A toy robot's left boot is a hollow shell that rocks about a hip axis 39 mm above the floor, toe up by 8.6 degrees, twice a second. This piece closes it below, in a contrasting colour, and must stay 4 mm off the floor. Sideways sizes are from the robot's middle, lengths from the hip axis.

The boot's foot is a half oval, from 8 out to 56.4 mm, 47.3 ahead and 57.5 behind. Behind the hip axis it is cut away out to 32.6 mm. Its outer lower edge lies 11.7 mm above the floor and rises by 10 degrees from 38 mm behind. The robot's fixed base fills the inside out to 31.2 mm, up to 36.6 ahead. A 30 mm wheel turns 32 mm behind, and its crank reaches out to 48.3 mm. Children will handle the edges. Quantity: 100,000 a year.

The sole is a shallow tray around the boot's foot, moulded in white ABS so that it needs no paint, and cemented on with a 0.06 mm gap.

Its 1.6 mm floor lies 10 mm above the ground. When the toe is up, the lowest point is where the heel's sweep begins: 39 - (29 × cos 8.6° + 38 × sin 8.6°) = 4.6 mm. Behind it the sole follows the boot's 10 degrees. A flat heel, whose lower edge would end 57.2 mm behind, would come down to 39 - (29 × cos 8.6° + 57.2 × sin 8.6°) = 1.8 mm.

The rim is a round bead, 3.5 mm proud of the boot, with no sharp edge for a child's hand. The heel's sweep cuts off the bead's round underside, which alone would leave a square corner, and the bead's ends at toe and heel would be square too. All these edges have a radius of 0.5 mm. The rim's top stands 18.6 mm above the floor at the toe and dips by 2.8 mm along the side.

One opening passes base, wheel and crank. It stays 1.4 mm off the base and 0.8 mm off the crank's end, and leaves a strip outside the wheel that joins toe and heel. The tread is sunk by 0.4 mm as far back as the heel's sweep, which leaves the floor 1.2 mm thick there.

The part in CadQuery (millimetres):

```python
"""Left sole, drawn where it stands in the robot: x from the robot's middle, z up from the floor, the toe toward -y. The hip axis lies at y = -8, z = 39."""

from math import copysign, cos, hypot, pi, radians, sin, tan
import cadquery as cq

DRAFT = 0.6
CEMENT = 0.06  # bond line
BOOT_X = 8
BOOT_FULLNESS = 4.4
BOOT_FLARE = 0.05
BOOT = [(8, 55.7, -55.3, 49.5), (18, 55.7, -55.3, 49.5), (22, 54, -53.6, 49.2), (26, 51.4, -49, 48.4), (29.3, 49.2, -42.4, 47), (30.3, 49, -42, 46.7), (33, 48.7, -41.6, 45.6), (37, 47, -40.2, 42.8), (40.5, 44.6, -37.8, 38.6),
        (43, 42.2, -34.6, 34), (44, 41.7, -34, 33), (48.6, 40.7, -32, 28.6), (50.4, 39.4, -28.4, 25.4), (56, 38.4, -25, 20.5), (60, 36.2, -22, 16), (63, 33, -19, 10.5), (64.6, 29, -17, 6), (65.6, 23, -15, 2), (67, 12, -12, -2)]
HEEL_X = 32.6
SOLE_Z, SOLE_TOP, SOLE_PLATE, TREAD_INSET, TREAD_SUNK = 10, 18.6, 1.6, 1.2, 0.4
SOLE_RIM = [(SOLE_Z, 1.3), (10.4, 2.3), (11.3, 3.1), (12.6, 3.5), (15, 3.2), (17, 2.4), (18.2, 1.4), (SOLE_TOP, 0.4), (18.8, -0.8), (19.4, -3.6)]  # height, and out from the boot
SOLE_WIDEST, SOLE_DIP = SOLE_RIM[3][0], 2.8  # the rim is lower along the side than at toe and heel
HEEL_Y, HEEL_RISE = 30, 10
SOLE_EDGE_R = 0.5  # where the bead is cut, by the heel's sweep and at its ends
BASE = [(9.5, 31.2, -44.6, 44.8), (18, 31, -43, 44.5), (26, 30.8, -39.8, 43.2), (31, 30.5, -36.4, 41), (37, 28.2, -31.8, 36.8), (44, 24.6, -26.4, 31.4), (50, 21.9, -22.8, 26), (55, 20.9, -21.4, 22.4), (61, 20.3, -20.6, 20.6), (70.3, 19.6, -19.6, 19)]
AXLE_Y = 24
WHEEL_R = 15
CRANK_X = 44.3
CRANK_PIN_END = 48.3
X, Y, Z = cq.Vector(1, 0, 0), cq.Vector(0, 1, 0), cq.Vector(0, 0, 1)


def block(xs, ys, height):
    """A pocket between those bounds, from the floor up to the height, which narrows downward by the draft."""
    width, length = xs[1] - xs[0], ys[1] - ys[0]
    lean = height * tan(radians(DRAFT))
    return (
        cq.Workplane("XY", origin=(sum(xs) / 2, sum(ys) / 2, 0))
        .rect(width - 2 * lean, length - 2 * lean)
        .workplane(offset=height)
        .rect(width, length)
        .loft(ruled=True)
    )


def running(steps):
    """The distance run at the start and after each step."""
    run = [0]
    for step in steps:
        run.append(run[-1] + step)
    return run


def passed(run, s):
    """How many of the distances in run lie at or before s."""
    return sum(1 for v in run if v <= s)


def blend(rows, count):
    """Rows at even steps on curves that pass through the given rows and never overshoot them."""
    steps = [hypot(b[0] - a[0], max(abs(v - u) for u, v in zip(a[1:], b[1:]))) for a, b in zip(rows, rows[1:])]
    rates = [[(v - u) / h for u, v in zip(a, b)] for a, b, h in zip(rows, rows[1:], steps)]
    slopes = [rates[0], *([2 * p * q / (p + q) if p * q > 0 else 0 for p, q in zip(a, b)] for a, b in zip(rates, rates[1:])), rates[-1]]
    run, out = running(steps), []
    for i in range(count):
        s = run[-1] * i / (count - 1)
        k = min(passed(run, s), len(steps)) - 1
        t, h = (s - run[k]) / steps[k], steps[k]
        out.append([(1 + 2 * t) * (1 - t) ** 2 * a + t * (1 - t) ** 2 * h * p + t * t * (3 - 2 * t) * b + t * t * (t - 1) * h * q for a, b, p, q in zip(rows[k], rows[k + 1], slopes[k], slopes[k + 1])])
    return out


def arch(foot, across, up, fullness, draft=0.0, steps=14, flare=0.0):
    """Half an oval from foot + across over foot + up to foot - across. Fullness 2 is an ellipse, 4 nearly square; its legs lean in by the draft, and flare lifts its far side."""
    lean = up.Length * tan(radians(draft)) / across.Length
    turns = [k * pi / 400 for k in range(401)]
    rise = [sin(t) ** (2 / fullness) if 0 < k < 400 else 0 for k, t in enumerate(turns)]
    reach = [(1 - lean * r) * copysign(abs(cos(t)) ** (2 / fullness), cos(t)) for t, r in zip(turns, rise)]
    fine = [foot + across * a + up * (r * (1 - flare * a)) for a, r in zip(reach, rise)]
    run = running((b - a).Length for a, b in zip(fine, fine[1:]))
    spots = [(passed(run, s := run[-1] * k / steps) - 1, s) for k in range(1, steps)]
    points = [fine[0], *(fine[i] + (fine[i + 1] - fine[i]) * ((s - run[i]) / (run[i + 1] - run[i])) for i, s in spots), fine[-1]]
    ways = [(up * way - across * lean).normalized() * (run[-1] / steps) for way in (1, -1)]
    return cq.Edge.makeSpline(points, tangents=ways, parameters=list(range(steps + 1)), scale=False)


def closed(edge, *corners):
    """An open curve, closed by straight lines from its end through the corners."""
    points = [edge.positionAt(1), *corners, edge.positionAt(0)]
    return cq.Wire.assembleEdges([edge, *(cq.Edge.makeLine(a, b) for a, b in zip(points, points[1:]))])


def boot_plan(z, side, front, heel):
    """The boot's outline at that height, open along x = BOOT_X."""
    return arch(cq.Vector(BOOT_X, (front + heel) / 2, z), Y * ((heel - front) / 2), X * (side - BOOT_X), BOOT_FULLNESS, 2, 20, BOOT_FLARE)


def under_heel(z):
    """All that lies under the swept heel, which starts at the height z."""
    return (
        cq.Workplane("XY", origin=(BOOT[0][1], HEEL_Y, z))
        .transformed(rotate=(HEEL_RISE, 0, 0))
        .rect(180, 180)
        .extrude(-30)
    )


def sole_body(steps, past):
    """A body on the boot's plan, through steps of (height, offset)."""
    _, side, front, heel = BOOT[0]
    wires = []
    for z, grow in steps:
        plan = boot_plan(z, side + grow, front - grow, heel + grow)
        wires.append(closed(plan, *(cq.Vector(BOOT_X - past, y, z) for y in (front - grow, heel + grow))))
    return cq.Workplane(obj=cq.Solid.makeLoft(wires, True))


def sole_rim():
    """A round bead on the boot's plan. Above its widest line it dips along the side."""
    _, side, front, heel = BOOT[0]
    rows, wires = blend(SOLE_RIM, 20), []
    for z, grow in rows:
        plan = boot_plan(z, side + grow, front - grow, heel + grow)
        dip = SOLE_DIP * max(z - SOLE_WIDEST, 0) / (SOLE_TOP - SOLE_WIDEST) * min((grow - rows[-1][1]) / 2.6, 1)
        points = [plan.positionAt(k / 32) for k in range(33)]
        points = [p - Z * (dip * (1 - abs((2 * p.y - front - heel) / (heel - front + 2 * grow)) ** 3)) for p in points]
        wires.append(closed(cq.Edge.makeSpline(points, tangents=[plan.tangentAt(0), plan.tangentAt(1)], parameters=list(range(33)))))
    return cq.Workplane(obj=cq.Solid.makeLoft(wires))


def make_left_sole():
    inside = sole_body([(SOLE_Z + SOLE_PLATE, CEMENT), (SOLE_TOP + 1, CEMENT + 0.08)], 2)
    sole = sole_rim().cut(inside.cut(under_heel(SOLE_Z + SOLE_PLATE))).cut(under_heel(SOLE_Z))
    # The heel's end is cut just clear of the opening, so that the bead's cut edges can be rounded before tread and opening are made
    end = HEEL_X + 0.3
    sole = sole.cut(block((0, end), (HEEL_Y, 70), 20)).cut(block((0, 40), (AXLE_Y, 40), 20))
    _, side, front, heel = BOOT[0]
    # A point near each edge: the sweep's, then the heel end's outer and lower, and the toe end's outer and lower
    near = [(side, heel, SOLE_Z), (end, heel + 3, 16), (end, 45, 12.6), (BOOT_X, front - SOLE_RIM[3][1], SOLE_WIDEST), (BOOT_X, -20, SOLE_Z)]
    edges = sole.edges().vals()
    rounded = [min(edges, key=cq.Vertex.makeVertex(*at).distance) for at in near]
    sole = sole.newObject(rounded).fillet(SOLE_EDGE_R)
    # The tread lies sunk inside a bead
    sole = sole.cut(sole_body([(SOLE_Z - TREAD_SUNK, TREAD_SUNK - TREAD_INSET), (SOLE_Z + TREAD_SUNK, -TREAD_INSET)], 2))
    # Open for the base and the wheel
    outline = [(0, BASE[0][2] - 1.6), (HEEL_X, BASE[0][2] - 1.6), (HEEL_X, AXLE_Y - WHEEL_R - 2), (CRANK_PIN_END + 0.8, AXLE_Y - WHEEL_R - 2), (CRANK_PIN_END + 0.8, AXLE_Y + 11),
               (CRANK_X - 1, AXLE_Y + WHEEL_R + 3), (HEEL_X, AXLE_Y + WHEEL_R + 3), (HEEL_X, 70), (0, 70)]
    opening = cq.Sketch().polygon([*outline, outline[0]]).vertices().fillet(2.5).reset()
    return sole.cut(cq.Workplane("XY", origin=(0, 0, SOLE_Z - 1)).placeSketch(opening).extrude(SOLE_TOP, taper=-DRAFT))


result = make_left_sole()
```
